A small tyred roller keeps a linear motor's armature off the magnets it runs along. Your part holds this roller's stud under the armature's frame, in a pocket of the cast resin.

Datum: midway between the two fixing screws, on the underside of the 0.5 mm shim that lies under the frame. z is the depth toward the magnets, y the way to the roller.
- Frame: 6.5 thick here, with holes for M3 at x ±3.5; the M3 × 12 screws come from above.
- Stud: M5, 8 mm of thread, axis along y at x 0, z 16.45. Its spacer is clamped against a face at y 4.5.
- Roller: 18 diameter, its middle at y 11.
- Pocket: x ±10, y -5 to 18.5. The resin's face is at z 23.5, the magnet cover at z 25.3.

The roller presses toward the frame with about 50 N all the time and an estimated 120 N at full thrust. Yearly need: 1,600.

The stud must be held at a set depth in a narrow pocket, with a load that hangs out to one side. A plain block, 14 × 9 × 22 mm and milled from 6061, does this.

Its 9 mm thickness gives the stud's 8 mm of M5 thread full engagement, and still leaves 0.5 mm to the pocket's inner wall. The thread goes right through, so there is no blind end to tap.

The roller's load acts 6.5 mm beyond the block's face and tips the block over its upper edge, 4.5 mm from the screws. That pulls them with 120 N × 6.5 / 4.5 = 173 N, or 87 N for each M3. They hold in threads 7 mm deep, of which they use 5 mm.

A length of 22 mm leaves 3 mm of metal beyond the M5 thread. The block's end stays 1.5 mm behind the resin's face and 3.3 mm from the magnet cover, so only the tyre can touch. In the pocket's length it has 3 mm free at each side.

The part in build123d (millimetres):

```python
"""Gap block. Carries a gap roller on its +y side; origin between its screws, under its shim. z points up to the frame, so the brief's depths are negative here"""

from build123d import *

Y = Vector(0, 1, 0)
Z = Vector(0, 0, 1)
BASE = (Align.CENTER, Align.CENTER, Align.MIN)
HANG = (Align.CENTER, Align.CENTER, Align.MAX)
PITCH = {2: 0.4, 3: 0.5, 4: 0.7, 5: 0.8, 6: 1, 8: 1.25}
ARMATURE_Z = 1
FRAME_Z = 25
MAGNET_GAP, MAGNET_COVER, GAP_SQUEEZE = 3, 1.2, 0.15
GAP_D = 18
GAP_SHIM = 0.5
GAP_Z = ARMATURE_Z - MAGNET_GAP + MAGNET_COVER - GAP_SQUEEZE + GAP_D / 2
GAP_SCREW = 3.5
GAP_BLOCK = (14, 9, 22)


def pm(*values):
    """Each value with both signs."""
    return [sign * v for v in values for sign in (-1, 1)]


def grid(xs, ys, zs):
    """All points with these coordinates; each is a number or a list."""
    xs, ys, zs = (v if isinstance(v, (list, tuple)) else [v] for v in (xs, ys, zs))
    return [(x, y, z) for x in xs for y in ys for z in zs]


def holes(points, way, d, depth):
    with Locations(*(Plane(p, z_dir=way) for p in points)):
        Cylinder(d / 2, depth, align=BASE, mode=Mode.SUBTRACT)


def tapped(points, way, d, depth):
    """Blind threads, drilled three pitches deeper."""
    holes(points, way, d, depth)
    holes(points, way, d - PITCH[d], depth + 3 * PITCH[d])


GAP_AXLE = (0, GAP_BLOCK[1] / 2, GAP_Z + GAP_SHIM - FRAME_Z)

with BuildPart() as part:
    Box(*GAP_BLOCK, align=HANG)
    holes([GAP_AXLE], -Y, 5, GAP_BLOCK[1])
    tapped(grid(pm(GAP_SCREW), 0, 0), -Z, 3, 7)

result = part.part
```
